The drone's in-line fuel filter needs a holder on the upper deck that lets it out by hand for a change. The filter is a round body, 14 mm across over its middle 8 mm, lying fore and aft with its axis 32 mm above the deck. A hose of 6 mm pulls lightly on its front end. Into its rear end is screwed a brass hose tee, on which two more such hoses pull lightly, 28 mm behind the filter's middle. Datum: the level of the deck's top, straight under the filter's middle, x forward. The deck itself ends at x 1; behind that is the open engine bay. The deck has 3.4 mm holes at x 11, y ±11, and nuts can be reached from below. It sits near the engine, with vibration and the odd drop of petrol. One per aircraft, 50 a year.

A snap ring on a post does this in one piece, and at 50 a year I print it in PA12, which is tough and stands petrol. No mould would pay.

The ring is 6 mm wide with a 1.5 mm wall and is open at the top. Its mouth is 12.8 mm wide, so each lip must give 0.6 mm to pass the 14 mm filter and then closes over it. Above the lips the mouth flares out and guides the filter in from above.

Vibration works on the 32 mm height, so the 6 mm post is backed by a rib 14 mm wide over its lower 20 mm. The foot is 3 mm thick and reaches forward to the two screws, which stand clear of the filter, so a driver gets straight down to them. Its rear 4 mm, under most of the post, overhang the deck's edge. The screws stand 10 mm in front of that edge and 5 mm behind the foot's front. A pull of 5 N on the filter so loads the two together with 5 × 32 / 10 = 16 N if it is rearward, and with 5 × 32 / 5 = 32 N if it is forward, which is little for two M3 screws.

CAD program (FreeCAD, mm):

```python
"""Filter clip. Stands on the deck, whose top is z = 0. x and y are the aircraft's: the filter's middle is at x -157, y 6."""

import FreeCAD as App
import Part
from FreeCAD import Vector

ARM_Z = 262
PLATE = 2
ROOT_H = 16
UPPER_Z = ARM_Z + ROOT_H
UPPER_TOP = UPPER_Z + PLATE
CLEAR = {2.5: 2.9, 3: 3.4, 4: 4.5, 5: 5.5, 6: 6.6}
FILTER_AT = (-157, 6, 312)
FILTER_D = 14
CLIP_SCREWS = [(-146, -5), (-146, 17)]
FOOT_T = 3


def block(x0, x1, y0, y1, z0, z1, radius=0):
    box = Part.makeBox(x1 - x0, y1 - y0, z1 - z0, Vector(x0, y0, z0))
    if radius:
        box = box.makeFillet(radius, [e for e in box.Edges if e.BoundBox.ZLength > (z1 - z0) / 2])
    return box


(x, y, z), high, r = FILTER_AT, FILTER_AT[2] - UPPER_TOP, FILTER_D / 2
across = Vector(1, 0, 0)

clip = block(x - 3, CLIP_SCREWS[0][0] + 5, CLIP_SCREWS[0][1] - 5, CLIP_SCREWS[1][1] + 5, 0, FOOT_T, 3)
clip = clip.multiFuse([
    block(x - 3, x + 3, y - 3, y + 3, 0, high),
    block(x - 3, x + 4, y - r, y + r, 0, high - 12),
    Part.makeCylinder((FILTER_D + 3) / 2, 6, Vector(x - 3, y, high), across),
]).removeSplitter()
clip = clip.cut(Part.makeCylinder(FILTER_D / 2, 6, Vector(x - 3, y, high), across))

mouth = [Vector(x - 3, y + side * half, high + up) for side, half, up in ((1, r - 0.6, 0), (1, r - 0.6, 3.6), (1, r + 2, 7), (1, r + 2, 10), (-1, r + 2, 10), (-1, r + 2, 7), (-1, r - 0.6, 3.6), (-1, r - 0.6, 0))]
clip = clip.cut(Part.Face(Part.makePolygon(mouth + mouth[:1])).extrude(Vector(6, 0, 0)))

for sx, sy in CLIP_SCREWS:
    clip = clip.cut(Part.makeCylinder(CLEAR[3] / 2, FOOT_T, Vector(sx, sy, 0)))

result = clip.removeSplitter()
Part.show(result)
```
